Nine steel plates split the arc in each pole of a DC breaker. They need an insulating side piece on each side that holds them apart and makes the stack one unit for assembly. It stands right beside the arc and mustn't melt or short the plates. With two poles, that makes 2,000,000 a year.

Datum is the centre of the stack.

- **Plates:** 13.2 mm wide, 16 mm long and 0.8 mm thick, at 1.75 mm pitch. On each side they have two tabs, 3 mm long, centred 3.5 mm before and behind the datum and sticking out by 0.8 mm.
- **Above and below:** two live electrodes with faces 16.8 mm apart, centred on the datum. The lower is 7 mm wide and the upper 6 mm, both in the middle of the plates' width. The finished stack is slid in sideways between them, and the end plates must never touch them.
- **Case:** side walls 15 mm apart, end stops 16.3 mm apart. The walls keep the side pieces from coming off the tabs. Ribs on both walls, 1.3 mm high, lie under and over the side pieces; they are 16.8 mm apart, centred on the datum.

Beside an arc, a thermoplastic sheet would soften and let the plates move. Vulcanised fibre doesn't melt, and the gas it gives off helps to cool the arc. It comes as strip, so the part is a flat punching.

The sheet is 0.8 mm thick. Two of them and the plates make 13.2 + 1.6 = 14.8 mm, which leaves 0.1 mm to each case wall, and the tabs end flush.

Eighteen slots stand in two columns of nine. Each is 2.94 mm long for a 3 mm tab, so the stack holds together by a light press until the case closes round it. The webs between slots are 0.95 mm, set by the plate pitch. Between the columns, 4 mm of fibre stays whole and carries the strength.

The height of 16.4 mm passes between the electrodes with 0.2 mm at each end. The plates take up 14.8 mm of it, so the fibre projects 0.8 mm past each end plate. In place the side pieces stand 6.6 mm from the middle, beyond the electrodes, which reach 3.5 mm at most. If the stack shifts, the fibre therefore meets the case's ribs, after 0.2 mm, and the end plates stay 0.8 mm off the electrodes.

The part in OpenSCAD (millimetres):

```openscad
// Chute cheek: the side piece of the stack.
// The origin is its own centre, 7 mm to the side of the stack's centre; x is its thickness, z runs up the stack.

$fn = 96;

PLATES = 9;
PLATE_PITCH = 1.75;
PLATE_L = 16;
PLATE_T = 0.8;
TAB_L = 3;
TAB_PITCH = 7;
FIBRE_T = 0.8;
// this height passes between the two electrodes on the way in
FIBRE_H = 16.4;
CORNER_R = 0.5;

module fibre_profile() {
    difference() {
        offset(r = CORNER_R)
            square([PLATE_L - 2 * CORNER_R, FIBRE_H - 2 * CORNER_R], center = true);
        for (x = [-TAB_PITCH / 2, TAB_PITCH / 2], i = [0 : PLATES - 1])
            translate([x, (i - (PLATES - 1) / 2) * PLATE_PITCH])
                square([TAB_L - 0.06, PLATE_T], center = true);
    }
}

module fibre() {
    rotate([90, 0, 90])
        linear_extrude(height = FIBRE_T, center = true)
            fibre_profile();
}

fibre();
```
